Design the rear panel of a laboratory plasma cleaner, 150 a year. Positions (x,z) are mm from the cabinet's middle, seen from the front, and the bench.

Three 92 mm fans, bore 88.2: x −100/5/110, z 68, holes on an 82.5 square. They blow out; no 12 mm test finger may reach them.
Pump port, 40 across, passes at (33,158). A split collar outside holds its tube on four M4 screws, on a 40 square; the hose pulls it down there with 122 N (100×188/154).
Gas fittings, 11.1: x 63/99/135, z 375.
C14 inlet, 27.1×47.1: (−115,310). C13 outlet, 29.1×23.1: (−45,310). Both: M3 at ±20.
Shelf: M4 at x 0/±120, z 215.
Base, underside z 12: M4 at x ±70/±150, 12 inside the outer face.
Cover, 353 wide inside, z≤422.5: M4 at (0,413.5) and x ±167, z 38/212/386.
Earth stud: (−150,270). Cable anchors: x −75/−15/75/135, z 135.
Electrics above z 228 need their own air.

Fans, sockets, gas fittings and the pump's tube all meet in one wall, which must also keep fingers out. A pan of 1.5 mm DC01 does this: laser cut, folded 20 mm forward on all four edges, brushed on its cut edges and powder coated, but for a masked ring 12 mm across round the earth stud, inside, where its toothed washer needs bare steel.

- **Finger guards are cut into the sheet**, so the fans need no separate grilles. Thirteen slots of 4.5 mm, with 2 mm bars between, leave 41 cm² open of each fan's 61 cm² bore.
- **Pump port:** a 42 mm hole lets the 40 mm flange through with 1 mm all round. The collar then closes it. It is split level, so the hose's pull bears on its lower half alone: two of its four pressed-in M4 nuts take the 122 N, 61 N each, in the plane of the sheet, where it is stiffest.
- **Air for the electrics:** twelve slots of 40 × 4 mm lie high up, just left of the middle, above the shelf.
- **Threads:** the cover is screwed on from outside once nobody can reach in to hold a nut, so its nuts are pressed in. The collar's and sockets' nuts are too.

CAD program (CadQuery, mm):

```python
"""Rear panel. Its outer face lies on z = 0, and y is the height over the bench."""

import math
import cadquery as cq

CLEARANCE = {2.5: 2.9, 3: 3.4, 4: 4.5, 5: 5.5, 6: 6.6}
CLINCH = {3: (4.2, 6.3, 1.5), 4: (5.4, 7.9, 2), 5: (6.4, 8.7, 2)}  # hole, body, height
KF25 = (40, 26.2, 28, 22)
WIDTH = 356
TOP = 424
SHEET = 1.5  # every bend has an inside radius of one thickness
FOOT_H = 12
BOTTOM = FOOT_H - SHEET
COVER_PLAY = 0.4
COVER_X = WIDTH / 2 - SHEET
INNER_X = COVER_X - COVER_PLAY
PANEL_FLANGE = 20
LIP_SCREW_Z = TOP - 10.5
REAR_SCREWS = [(0, LIP_SCREW_Z)] + [(x, z) for x in (-167, 167) for z in (38, 212, 386)]
BASE_SCREW_X, BASE_SCREW_IN = (-150, -70, 70, 150), 12
FITTING_HOLE = 11.5
STUD_HOLE = 4
INLET_CUT, OUTLET_CUT = (27.5, 47.5), (29.5, 23.5)  # for IEC 60320 C14 and C13
VENT_W = 4
VENT_PITCH = 9
REAR_VENTS = 12
REAR_VENT_L = 40
REAR_VENT_AT = (-30, 378)
GUARD_ROWS, GUARD_W, GUARD_PITCH = 13, 4.5, 6.5
SHELF_Z = 228
SHELF_SCREW_X, SHELF_SCREW_Z = (-120, 0, 120), SHELF_Z - 13
COLLAR_SCREWS = 40
AXIS_X, AXIS_Z = 5, 158
PUMP_X = 28
METER_X = 117
BULKHEAD_PITCH, BULKHEAD_Z = 36, 375
BULKHEAD_X = [METER_X + k * BULKHEAD_PITCH for k in (-0.5, 0.5, -1.5)]  # gas 1, gas 2, purge
FAN_Z = 68
FAN_PITCH = 105
FAN_SCREWS = 82.5
FAN_BORE = 88.2
FANS_AT = [(AXIS_X + k * FAN_PITCH, FAN_Z) for k in (-1, 0, 1)]
INLET_AT, OUTLET_AT, EARTH_AT, SOCKET_SCREWS = (-115, 310), (-45, 310), (-150, 270), 40
CLIP_REACH = 11
FAN_ANCHOR_X = (-75, -15, 75, 135)
FAN_ANCHOR_Z = 124


def row(count, pitch):
    """Evenly spaced about zero."""
    return [(k - (count - 1) / 2) * pitch for k in range(count)]


def square(at, pitch):
    """The four corners of a square about a point."""
    return [(at[0] + i, at[1] + j) for i in row(2, pitch) for j in row(2, pitch)]


def channel(workplane, a, b, length, height, t=SHEET):
    """A sheet with two opposite edges folded up, from a to b across the outside."""
    bend = 2 * t
    return (
        workplane.moveTo(a, height)
        .lineTo(a, bend)
        .tangentArcPoint((a + bend, 0), relative=False)
        .lineTo(b - bend, 0)
        .tangentArcPoint((b, bend), relative=False)
        .lineTo(b, height)
        .lineTo(b - t, height)
        .lineTo(b - t, bend)
        .tangentArcPoint((b - bend, t), relative=False)
        .lineTo(a + bend, t)
        .tangentArcPoint((a + t, bend), relative=False)
        .lineTo(a + t, height)
        .close()
        .extrude(length)
    )


def pan(x0, x1, y0, y1, height, t=SHEET):
    """A sheet with all four edges folded, by its outside sizes; the corners are open and relieved."""
    bend = 2 * t
    sides = channel(cq.Workplane("XZ", origin=(0, y1 - bend, 0)), x0, x1, y1 - y0 - 2 * bend, height, t)
    ends = channel(cq.Workplane("YZ", origin=(x0 + bend, 0, 0)), y0, y1, x1 - x0 - 2 * bend, height, t)
    return sides.union(ends)


pump_at = (AXIS_X + PUMP_X, AXIS_Z)
holes = (
    cq.Workplane("XY")
    .pushPoints(REAR_SCREWS)
    .circle(CLINCH[4][0] / 2)
    .pushPoints([(x, SHELF_SCREW_Z) for x in SHELF_SCREW_X])
    .circle(CLEARANCE[4] / 2)
    .pushPoints([pump_at])
    .circle(KF25[0] / 2 + 1)
    .pushPoints(square(pump_at, COLLAR_SCREWS))
    .circle(CLINCH[4][0] / 2)
    .pushPoints([(x, BULKHEAD_Z) for x in BULKHEAD_X])
    .circle(FITTING_HOLE / 2)
    .pushPoints([p for fan in FANS_AT for p in square(fan, FAN_SCREWS)])
    .circle(CLEARANCE[5] / 2)
)
for y in row(GUARD_ROWS, GUARD_PITCH):  # finger guard
    holes = holes.pushPoints([(fx, fy + y) for fx, fy in FANS_AT]).slot2D(
        round(2 * math.sqrt((FAN_BORE / 2) ** 2 - y ** 2)), GUARD_W
    )
holes = (
    holes
    # air for the shelf
    .pushPoints([(REAR_VENT_AT[0] + x, REAR_VENT_AT[1]) for x in row(REAR_VENTS, VENT_PITCH)])
    .slot2D(REAR_VENT_L, VENT_W, 90)
    .pushPoints([(x + dx, y) for x, y in (INLET_AT, OUTLET_AT) for dx in row(2, SOCKET_SCREWS)])
    .circle(CLINCH[3][0] / 2)
    .pushPoints([EARTH_AT] + [(x, FAN_ANCHOR_Z + CLIP_REACH) for x in FAN_ANCHOR_X])
    .circle(STUD_HOLE / 2)
    .extrude(SHEET)
)

inlet = cq.Workplane("XY").pushPoints([INLET_AT]).rect(*INLET_CUT).extrude(SHEET).edges("|Z").fillet(2)
outlet = cq.Workplane("XY").pushPoints([OUTLET_AT]).rect(*OUTLET_CUT).extrude(SHEET).edges("|Z").fillet(2)

base_screws = (
    cq.Workplane("XZ", origin=(0, BOTTOM, 0))
    .pushPoints([(x, BASE_SCREW_IN) for x in BASE_SCREW_X])
    .circle(CLEARANCE[4] / 2)
    .extrude(-SHEET)
)

panel = (
    pan(-INNER_X, INNER_X, BOTTOM, TOP - SHEET, PANEL_FLANGE)
    .cut(holes)
    .cut(inlet)
    .cut(outlet)
    .cut(base_screws)
)

result = panel
```
